A desk lamp stands by this part's mass: 2.8 to 3.2 kg, hidden in the base. Origin on the desk under the middle, x forward, z up.

It fits a cup 186.4 mm inside, with its ceiling at z 41.2 and a 7.2 mm corner, and rests on a rubber ring at z 7. At (-44, 0) an M16 bush comes down through it; the 24 mm nut bears at z 32.7. Under the nut, at z 12 to 14, turns a washer with a tab of 22 mm radius, 40 degrees wide. Stop it after 120 degrees or more each way from the rear, and keep cords away from it.

Also give room for a switch body (18 x 33 at (56, 0), M3 screws at y ±22), an M2.5 screw at (15, -8), a cover at z 5.5 (M3 screws on radius 65 at 75, 225 and 315 degrees), and two cord bushings reaching 9 mm inward at z 19, at 134 and 148 degrees. 20,000 yearly.

Dense, cheap and full of pockets: that means sand-cast iron, painted. The shape is an upturned dish with a 10 mm deck and a rim about 10 mm thick, which puts much of the metal far out. Some 410 cm³ at 7.1 g/cm³ gives 2.9 kg.

The swivel gets its own well, 26 mm in radius, behind a 5 mm wall that keeps the cords off the tab. A solid sector, 32 degrees to each side of the front, fills the well from radius 18 outward. The tab meets it after 180 - 32 - 20 degrees, less a little for draft: 127 degrees.

The casting parts at the deck's underside, with 2 degrees of draft and 3 mm fillets there. The switch window, the notch for the cord bushings and three cover bosses are cast in. Only what needs accuracy is machined: a 29 mm spot face for the nut, a 16.5 mm bush hole, and the M3 and M2.5 threads.

CAD program (CadQuery, mm):

```python
"""Weight."""

from math import cos, radians, sin, tan

import cadquery as cq

BASE_R, BASE_H, BASE_ROUND = 94, 42, 8
SHELL_T = 0.8
RIM_Z = 7  # shell and weight stand on the ring at this height
COVER_T = 1.5
BUSH_X, SWITCH_X = -44, 56
SWITCH_SCREWS = 44
INLET_ANGLES = (134, 148)
WEIGHT_R, WEIGHT_IN_R, DECK_T, DRAFT = 92, 82, 10, 2
WELL_R, WELL_T = 26, 5  # the swivel has a well of its own, whose wall keeps the cords off it
STOP_R, STOP_ANGLE = 18, 32  # the swivel's stop is a sector in the well, this wide to each side
SEAT_D, SEAT_DEEP = 29, 1.5  # spot face of the bush nut
BOSS_R, BOSS_D, BOSS_ANGLES = 65, 14, (75, 225, 315)  # cover screws
STRIP_AT = (15, -8)
WINDOW, NOTCH_W = (24, 36), 44  # room for the switch and the bushings
DECK_TOP = BASE_H - SHELL_T
DECK_Z = DECK_TOP - DECK_T
SEAT_Z = DECK_Z + SEAT_DEEP
BOSS_Z = RIM_Z - COVER_T
SWITCH_HOLES = [(SWITCH_X, side * SWITCH_SCREWS / 2) for side in (-1, 1)]
BOSSES = [(BOSS_R * cos(radians(a)), BOSS_R * sin(radians(a))) for a in BOSS_ANGLES]
BUSH_THREAD = 16


def polar(start, length, angle):
    return start[0] + length * cos(radians(angle)), start[1] + length * sin(radians(angle))


def radial(angle, r, z):
    """A plane on the base's wall, facing outward, with its x level."""
    return cq.Plane(
        origin=(*polar((0, 0), r, angle), z),
        xDir=(*polar((0, 0), 1, angle + 90), 0),
        normal=(*polar((0, 0), 1, angle), 0),
    )


def well(r, mode):
    """The inside of the dish, less the well ("s") or only the well ("i").

    The well is round the front of the swivel, and open toward the rear.
    """
    return (
        cq.Sketch()
        .circle(WEIGHT_IN_R)
        .push([(BUSH_X - BASE_R / 2, 0)])
        .slot(BASE_R, 2 * r, mode=mode)
        .reset()
        .clean()
    )


def weight_casting():
    """An upturned dish with the swivel's well and three bosses, parted under its deck."""
    rim_r = WEIGHT_R - (DECK_Z - RIM_Z) * tan(radians(DRAFT))
    top_r = WEIGHT_R - DECK_T * tan(radians(DRAFT))
    casting = (
        cq.Workplane("XZ")
        .polyline([(0, RIM_Z), (rim_r, RIM_Z), (WEIGHT_R, DECK_Z), (top_r, DECK_TOP), (0, DECK_TOP)])
        .close()
        .revolve(360, (0, 0, 0), (0, 1, 0))
        .faces(">Z")
        .edges()
        .fillet(BASE_ROUND)
    )

    dish = well(WELL_R + WELL_T, "s").vertices("<X").fillet(5).reset()
    bush = (BUSH_X, 0)
    stop = [bush, *[polar(bush, 4 * WELL_R, side * STOP_ANGLE) for side in (-1, 1)], bush]
    room = (
        well(WELL_R, "i")
        .polygon(stop, mode="s")
        .push([bush])
        .circle(STOP_R)
        .reset()
        .clean()
        .vertices(">X")
        .fillet(4)
        .reset()
        .vertices("<X")
        .fillet(5)
        .reset()
    )
    for hollow in (dish, room):
        casting = casting.cut(
            cq.Workplane("XY", origin=(0, 0, RIM_Z)).placeSketch(hollow).extrude(DECK_Z - RIM_Z, taper=DRAFT)
        )

    boss_h = DECK_Z - BOSS_Z
    boss = cq.Solid.makeCone(BOSS_D / 2, BOSS_D / 2 + boss_h * sin(radians(DRAFT)), boss_h)
    casting = casting.union(
        cq.Workplane("XY", origin=(0, 0, BOSS_Z)).pushPoints(BOSSES).eachpoint(lambda loc: boss.moved(loc))
    )
    casting = (
        casting.edges()
        .filter(lambda e: abs(e.Center().z - DECK_Z) < 0.1 and e.Length() < 6 * WEIGHT_R)
        .fillet(3)
    )

    notch_h = DECK_Z - RIM_Z - 3
    notch = cq.Sketch().trapezoid(NOTCH_W, notch_h, 85).vertices(">Y").fillet(4).reset()
    casting = casting.cut(
        cq.Workplane(radial(sum(INLET_ANGLES) / 2, WEIGHT_R + 1, RIM_Z + notch_h / 2))
        .placeSketch(notch)
        .extrude(WEIGHT_IN_R - WEIGHT_R - 6)
    )

    window = cq.Sketch().rect(*WINDOW).vertices().fillet(3).reset()
    return casting.cut(
        cq.Workplane("XY", origin=(SWITCH_X, 0, DECK_Z)).placeSketch(window).extrude(DECK_T, taper=-DRAFT)
    )


seat = cq.Workplane("XY", origin=(BUSH_X, 0, SEAT_Z)).circle(SEAT_D / 2).extrude(-SEAT_DEEP)
boss_holes = cq.Workplane("XY", origin=(0, 0, BOSS_Z)).pushPoints(BOSSES)

weight = (
    cq.Workplane("XY", origin=(0, 0, DECK_TOP))
    .add(weight_casting().cut(seat))
    .pushPoints([(BUSH_X, 0)])
    .hole(BUSH_THREAD + 0.5, DECK_T)
    .pushPoints(SWITCH_HOLES)
    .hole(3, DECK_T)  # M3
    .pushPoints([STRIP_AT])
    .hole(2.5, DECK_T)  # M2.5
    .cut(boss_holes.circle(1.5).extrude(8))  # M3
    .cut(boss_holes.circle(1.25).extrude(10))
)

result = weight
```
